The removable deck of a drone's pod meets the hull at a foam seal. At its rearmost screw on each side we need something fixed to the hull that the deck can be screwed to: 80 a year.

Datum: the M4 screw's axis at the deck's inner face; "down" runs along that face. The hull's rim is 11.5 mm down. The seal's inner leg covers the rim to 15.5 mm down and stands 0.9 mm off the hull's wall. Below it the hull's inner wall is free. It lies about 1.5 mm inboard of the deck's face at 18 mm down and about 4 mm at 33 mm. The deck is 1.8 mm thick and the screw 8 mm long. Expect a pull of 50 N, in damp air, with the deck taken off often.

The tab has to bridge the seal without touching it, and its two faces lie at an angle that belongs to this one spot on the hull. A small sintered nylon piece takes that shape without a tool.

Its foot is bonded to the hull from 18 to 33 mm below the screw, so it starts 2.5 mm under the seal's leg. Above the foot the face steps back to clear the leg. At the screw a flat pad, 6 mm high, meets the deck, and the edge above it falls away by 0.4 mm so that the deck slides on easily.

The tab is 16 mm wide. The deck comes off often, so the thread is a brass M4 insert in a 5 mm hole. The hole goes right through the 11 mm depth, and the screw can't bottom.

CAD program (OpenSCAD, mm):

```openscad
// Deck tab 1. Bonded inside the hull's rim; it bridges the seal, locates the deck and takes its screw. The origin is on the screw

$fn = 96;

POD_WALL = 1.8;
GLUE = 0.1;
DRAFT = 4;
POD = [[-355, 145, 490, 320, 596, 3], [-320, 166, 490, 288, 615, 3], [-260, 182, 490, 274, 632, 3],
       [-120, 198, 492, 266, 650, 3], [100, 208, 510, 262, 663, 3], [330, 210, 527, 263, 670, 3],
       [490, 210, 534, 270, 675, 2.9], [610, 210, 537, 287, 690, 2.8], [730, 210, 540, 299, 721, 2.7],
       [850, 210, 541, 306, 758, 2.6], [960, 210, 541, 309, 789, 2.5], [1080, 207, 539, 313, 807, 2.4],
       [1200, 197, 533, 322, 795, 2.3], [1300, 181, 525, 334, 769, 2.2], [1400, 155, 513, 348, 724, 2.1],
       [1500, 118, 494, 371, 655, 2], [1600, 66, 475, 405, 553, 2], [1660, 21, 464, 443, 485, 2]];
HULL = [for (p = POD) [p[0], p[1], p[2], p[3], p[5]]];
CHINE_GAP = 1.5;
DECK = [for (p = POD) [p[0], p[1], p[2] + CHINE_GAP, p[4], min(p[5], 2.3)]];
DECK_SCREWS_X = [-160, 430, 725, 1012, 1290, 1520];
DECK_SCREW_RISE = 10;
TAB_WIDTH = 16;
TAB_DEPTH = 11;
TAB_FOOT = [18, 33];  // the foot lies between these distances from the screw
eps = 0.01;

function unit(v) = v / norm(v);

function rate(rows, k, i) =
    let (j = min(max(k, 0), len(rows) - 2))
    (rows[j + 1][i] - rows[j][i]) / (rows[j + 1][0] - rows[j][0]);

function slope(rows, k, i) =
    let (before = rate(rows, k - 1, i), after = rate(rows, k, i))
    before * after > 0 ? 2 * before * after / (before + after) : 0;

// The sizes at x, on smooth curves through the rows that never overshoot them.
function blend(rows, x) =
    let (k = min(max(len([for (row = rows) if (row[0] <= x) row]) - 1, 0), len(rows) - 2),
         a = rows[k],
         b = rows[k + 1],
         step = b[0] - a[0],
         t = (x - a[0]) / step)
    [for (i = [1 : len(a) - 1])
        a[i] + (b[i] - a[i]) * t * t * (3 - 2 * t)
        + step * t * (1 - t) * ((1 - t) * slope(rows, k, i) - t * slope(rows, k + 1, i))];

// A point on a half body; angle runs from 0 at the port rim to 180 at the starboard rim.
function skin_point(rows, x, angle) =
    let (sizes = blend(rows, x),
         half = sizes[0], rim = sizes[1], crown = sizes[2], n = sizes[3],
         across = cos(angle),
         up = sin(angle),
         reach = pow(pow(abs(across), n) + pow(max(up, 0), n), -1 / n),
         lean = tan(DRAFT) * abs(crown - rim))
    [x, (half - lean * reach * up * (1 - max(up, 0))) * reach * across, rim + (crown - rim) * reach * up];

function skin_normal(rows, x, angle) =
    let (along = skin_point(rows, x + 0.1, angle) - skin_point(rows, x - 0.1, angle),
         around = skin_point(rows, x, angle + 0.1) - skin_point(rows, x, angle - 0.1))
    unit(cross(around, along)) * sign(rows[0][3] - rows[0][2]);

// The angle at which the port skin reaches height z, by bisection.
function skin_angle(rows, x, z, low = 0, high = 90, steps = 24) =
    let (angle = (low + high) / 2, rim = blend(rows, x)[1])
    steps == 1 ? angle
    : abs(skin_point(rows, x, angle)[2] - rim) < abs(z - rim)
        ? skin_angle(rows, x, z, angle, high, steps - 1)
        : skin_angle(rows, x, z, low, angle, steps - 1);

// A place on the port side of a half body at that height: [position, normal out of the skin].
function on_skin(rows, x, z) =
    let (angle = skin_angle(rows, x, z))
    [skin_point(rows, x, angle), skin_normal(rows, x, angle)];

// The bonding face inside the wall at a place on the skin.
function inward(place) = place[0] - (POD_WALL + GLUE) * place[1];

function deck_screw(x) = on_skin(DECK, x, blend(DECK, x)[1] + DECK_SCREW_RISE);

number = 1;

// The seat's y points up the deck's skin, its z out of it.
screw_x = DECK_SCREWS_X[number - 1];
here = deck_screw(screw_x);
beside = deck_screw(screw_x - 0.1);
seat = inward(here);
seat_z = here[1];
seat_y = unit(cross(seat_z, beside[0] - here[0]));

// The hull's inner face at a distance down from the screw, as [y, z] on the seat.
function hull_point(drop) =
    let (p = seat - drop * seat_y,
         d = inward(on_skin(HULL, p[0], p[2])) - seat)
    [d * seat_y, d * seat_z];

rim = hull_point(TAB_FOOT[0]);
foot = hull_point(TAB_FOOT[1]);

module tab() {
    difference() {
        rotate([90, 0, 90])
            linear_extrude(height = TAB_WIDTH, center = true)
                polygon([[7, -0.4], [3, 0], [-3, 0], [-6, -2],
                         [rim[0] + 1, rim[1] - 1.5], rim, foot,
                         [foot[0], -TAB_DEPTH], [7, -TAB_DEPTH]]);
        translate([0, 0, -TAB_DEPTH - eps])
            cylinder(d = 5, h = TAB_DEPTH + 2 * eps);
    }
}

tab();
```
